We need a cover for the underside of a spraying drone's nose, which also carries the camera.

Datum: centre line, y rearward, z above ground. The cover closes against the body's flat floor at z 326, which has pilot holes for 2.9 mm tapping screws at (±36, −292) and (±92, −240). The floor's edge runs from (±55, −320) to (±129, −246), then back along the sides. Under it hang a radio, 64 x 46 and 22 mm deep, at (40, −262), and a power module, 54 x 40 and 16 deep, at (−40, −262). Behind y −215, pump and front legs fill the space out to x ±118, and the legs' flanges reach forward to y −217.7 at z 318.5.

The camera is 92 x 28 mm. It looks 15° below the horizon from z 292 and has M3 holes at (−16, 8) and (16, −8) from its middle, where its lead leaves. Two flat antennas stick inside its sides at y −226. Radar leads drop out at (0, −233). Expect spray and hosing. We build 1,500 a year.

The antennas sit inside, so the cover must let radio through; that rules out metal. I mould it in PA6-GF30 as a tub open at the top, with 2.5 mm walls.

Front and slanting cheeks lean inward 14 mm over the 53 mm depth. That is 14.8°, so the camera lies flat on the front face and looks down as asked, and the lean is also generous draft. Below the radio 28 mm remain for leads.

The camera's three holes lie across the mould's opening direction, so they are drilled afterwards in a jig. Four screws sit at the top of deep wells, with only 2.5 mm of plastic under each head, so short screws do. The radar leads leave through a 12 mm hole with a 3 mm land for a grommet. Four 4 mm holes drain the floor. The rear wall stands just ahead of the pump, and two fins run back beside the legs. At z 318.5 that wall is at y −218.0, where a plain wall would leave only 0.3 mm to the legs' flanges, and a casting and a moulding can vary by more. So an upright groove, 0.6 mm deep, faces the tip of each flange at x ±110. It leaves 0.9 mm of air and 1.9 mm of wall, and widens downward with the draft, so it needs no slide. Moving the whole wall forward by as much would bring it within 0.1 mm of the lips of two cable grommets in the body's floor, at (±82, −229).

CAD program (CadQuery, mm):

```python
"""Nose cover."""

import math
import cadquery as cq

FRONT_Z = 357


def slope(degrees):
    return math.tan(math.radians(degrees))


def left_and_right(half):
    """An outline, or a list of places, from its left half."""
    return [*half, *[(-p[0], *p[1:]) for p in reversed(half)]]


FRAME_DRAFT = 0.6
PLAN_Z = 400
NOSE_Y = -320
NOSE_X = 55
CHEEK_X = 129
CHEEK_Y = -246
FRONT_FLOOR = FRONT_Z - 31
DRAIN_D = 4
GROMMET_HOLE = 12
GROMMET_PANEL = 3
GROMMET_LAND = 18
COVER_DRAFT = 1.5
CHIN_Z, CHIN_REAR, CHIN_LEAN, CHIN_T, CHIN_FIN = 273, -217, 14, 2.5, -185
CHIN_PLAN = left_and_right([(NOSE_X, NOSE_Y, 6), (CHEEK_X, CHEEK_Y, 5), (127, CHIN_REAR, 0)])
CHIN_SCREWS = left_and_right([(36, -292), (92, -240)])
CHIN_GROOVES, CHIN_GROOVE_D = left_and_right([(110, -210.4)]), 16  # in the rear wall's outside, 0.9 mm clear of the legs' flanges
CAMERA_Z = 292
CAMERA_SCREWS = [(-16, 8), (16, -8)]
DOWN = (0, 0, -1)


def sides_of(outline):
    return [
        (cq.Vector(b[0], b[1]) - cq.Vector(a[0], a[1])).normalized()
        for a, b in zip(outline, [*outline[1:], outline[0]])
    ]


def inset(outline, inward):
    """A counter-clockwise outline of (x, y, radius) corners with its edges moved inward (one size for each edge)."""
    ways, corners = sides_of(outline), []
    for k, (x, y, radius) in enumerate(outline):
        bend = ways[k - 1].cross(ways[k]).z
        tip = cq.Vector(x, y) + (ways[k] * inward[k - 1] - ways[k - 1] * inward[k]) * (1 / bend)
        corners.append((tip.x, tip.y, radius and max(radius - math.copysign(1, bend) * min(inward[k - 1], inward[k]), 0.6)))
    return corners


def plan(outline, z, inward):
    """The wire of such an outline at height z."""
    ways, turns = sides_of(outline), []
    for k, (x, y, radius) in enumerate(inset(outline, inward)):
        a, b, tip = ways[k - 1], ways[k], cq.Vector(x, y)
        half = a.getAngle(b) / 2
        reach = radius * math.tan(half)
        middle = tip + (b - a).normalized() * (radius * (1 / math.cos(half) - 1))
        turn = [tip - a * reach, middle, tip + b * reach] if radius else [tip]
        turns.append([(p.x, p.y) for p in turn])
    wire = cq.Workplane("XY", origin=(0, 0, z)).moveTo(*turns[0][0])
    for k, turn in enumerate(turns):
        if k:
            wire = wire.lineTo(*turn[0])
        if len(turn) > 1:
            wire = wire.threePointArc(turn[1], turn[2])
    return wire.close().val()


def drafted(outline, z0, z1, true_at, draft, inward):
    """A prism from z0 to z1 that has the outline at height true_at and widens upward by the draft (one angle, or one for each edge)."""
    each = lambda v: v if isinstance(v, list) else [v] * len(outline)
    wires = [
        plan(outline, z, [d - (z - true_at) * slope(a) for d, a in zip(each(inward), each(draft))])
        for z in (z0, z1)
    ]
    return cq.Workplane(obj=cq.Solid.makeLoft(wires, True))


def above(line, width=600):
    """All that lies over a line of (y, z) points, seen from the side."""
    points = [*line, (line[-1][0], 700), (line[0][0], 700)]
    return cq.Workplane("YZ").polyline(points).close().extrude(width / 2, both=True)


def peg(at, d, length, draft):
    """A round boss or hole, downward, that has the diameter d where it starts and narrows by the draft."""
    return cq.Solid.makeCone(d / 2, d / 2 - length * slope(draft), length, cq.Vector(*at), cq.Vector(*DOWN))


CHIN_ANGLE = math.degrees(math.atan(CHIN_LEAN / (FRONT_FLOOR - CHIN_Z)))
CHIN_INSET = (PLAN_Z - FRONT_FLOOR) * slope(FRAME_DRAFT)
CAMERA = cq.Plane(
    origin=(0, NOSE_Y + CHIN_INSET + (FRONT_FLOOR - CAMERA_Z) * slope(CHIN_ANGLE), CAMERA_Z),
    xDir=(1, 0, 0),
    normal=(0, -math.cos(math.radians(CHIN_ANGLE)), -math.sin(math.radians(CHIN_ANGLE))),
)


def chin_body(inward=0.0, top=FRONT_FLOOR):
    leans = [CHIN_ANGLE, COVER_DRAFT, COVER_DRAFT, COVER_DRAFT, CHIN_ANGLE, CHIN_ANGLE]
    return drafted(CHIN_PLAN, CHIN_Z + inward, top, FRONT_FLOOR, leans, [CHIN_INSET + inward / math.cos(math.radians(a)) for a in leans])


CHIN_EXIT, CHIN_DRAINS = (0, -233), left_and_right([(20, -294), (104, -228)])  # the radars' leads and any water leave here


def chin_moulding():
    room = chin_body(CHIN_T, FRONT_FLOOR + 1)
    for x, y in CHIN_SCREWS:
        room = room.cut(peg((x, y, FRONT_FLOOR), 11.5, FRONT_FLOOR - CHIN_Z, -0.7))
    room = room.cut(peg((*CHIN_EXIT, CHIN_Z + GROMMET_PANEL), GROMMET_LAND, 1, -20))

    fins = (
        drafted(left_and_right([(127.25, CHIN_REAR - 6, 0), (125, CHIN_FIN, 0)]), CHIN_Z, FRONT_FLOOR, FRONT_FLOOR, COVER_DRAFT, CHIN_INSET + 0.2)
        .cut(drafted(left_and_right([(127.25, CHIN_REAR - 13, 0), (124.2, CHIN_FIN + 6, 0)]), CHIN_Z - 1, FRONT_FLOOR + 1, FRONT_FLOOR, -0.6, CHIN_INSET + 4))
        .intersect(above([(CHIN_REAR - 5, CHIN_Z + 3), (CHIN_FIN, FRONT_FLOOR - 3)]))
    )

    chin = chin_body().union(fins).cut(room)
    for x, y in CHIN_SCREWS:
        chin = chin.cut(peg((x, y, FRONT_FLOOR - CHIN_T), 7.5, 60, -0.7))
    top = cq.Workplane("XY", origin=(0, 0, FRONT_FLOOR))
    floor = cq.Workplane("XY", origin=(0, 0, CHIN_Z))
    chin = (
        chin.cut(top.pushPoints(CHIN_SCREWS).circle(3.2 / 2).extrude(-5))
        .cut(floor.pushPoints([CHIN_EXIT]).circle(GROMMET_HOLE / 2).extrude(GROMMET_PANEL))
        .cut(floor.pushPoints(CHIN_DRAINS).circle(DRAIN_D / 2).extrude(CHIN_T))
    )
    for x, y in CHIN_GROOVES:
        chin = chin.cut(peg((x, y, FRONT_FLOOR), CHIN_GROOVE_D, 60, -COVER_DRAFT))
    return chin


camera_holes = (
    cq.Workplane(CAMERA)
    .workplane(offset=0.5)
    .circle(8 / 2)
    .pushPoints(CAMERA_SCREWS)
    .circle(3.4 / 2)
    .extrude(-(CHIN_T + 1))
)

result = chin_moulding().cut(camera_holes)
```
